A sheet skirt closes the side of a cart ahead of each rear wheel. It is fixed at its front end only, and boots knock against it, so it needs a support near the wheel arch.

Heights are from the floor, lengths from the rear axle. The chassis side plate is flat and upright. At 185 mm ahead of the axle, the skirt's inner face stands 59.0 mm out from that plate, and the gap widens toward the tail by 4.1°. The skirt is 3 mm steel, from 20 to 205 mm high; a plastic hood begins right above it. The wheel arch is cut at a radius of 158 mm about the axle, which is 150 mm high.

No driving load passes through the support. Both neighbours are mild steel and are painted after welding. One a side, 800 a year.

The support only has to keep a thin sheet from being pushed in, so a plain rectangle of 3 mm S235 will do, the same thickness as the skirt. It is laser-cut and welded on edge between side plate and skirt, then powder-coated with the chassis.

It stands square to the side plate. The skirt slopes, so the rib's front face meets it first, and the width is taken there: 58.9 mm. At the rear face 0.2 mm stays open, which the weld fills; a bevelled edge would be wasted work.

The height runs from 30 to 195 mm. That backs the skirt over most of its depth and keeps the rib 10 mm inside both edges, out of sight and clear of the hood. As a symmetrical blank it fits either side of the cart.

The part in build123d (millimetres):

```python
"""Skirt rib. Stands behind the skirt, square to the side plate.
Drawn at x = 0, the rear axle; its place is x = -185, ahead of it. y runs out from the cart's middle, z up from the floor."""

import math
from build123d import *

PLATE_T = 10
SKIRT_T = 3
SILL_Z = 20
SIDE_Y = 280
CHASSIS_X = (-466, 140)
SKIRT_FRONT = (CHASSIS_X[0], 332)
SKIRT_TAIL = (-72, 360)
SKIRT_RIB_X = -185
HOOD_RIM_Z = 205


def across(x):
    return Plane.YZ.offset(x)


def outline(plane, *points, grow=0):
    """A sketch through points; a third number rounds that corner."""
    with BuildSketch(plane) as sketch:
        Polygon(*[p[:2] for p in points], align=None)
        for p in points:
            if len(p) > 2:
                fillet(sketch.vertices().sort_by_distance(p[:2])[0], p[2])
        if grow:
            offset(amount=grow, kind=Kind.INTERSECTION)
    return sketch.sketch


def oblong(plane, a, b, r=0):
    """A rectangle from a[0] to a[1] and from b[0] to b[1]."""
    return outline(plane, *[(u, v, r) if r else (u, v) for u, v in ((a[0], b[0]), (a[1], b[0]), (a[1], b[1]), (a[0], b[1]))])


slope = (SKIRT_TAIL[1] - SKIRT_FRONT[1]) / (SKIRT_TAIL[0] - SKIRT_FRONT[0])
reach = SKIRT_FRONT[1] + slope * (SKIRT_RIB_X - SKIRT_T / 2 - SKIRT_FRONT[0]) - SKIRT_T * math.hypot(1, slope)
with BuildPart() as rib:
    extrude(oblong(across(0), (SIDE_Y + PLATE_T, reach), (SILL_Z + 10, HOOD_RIM_Z - 10)), SKIRT_T / 2, both=True)

result = rib.part
```
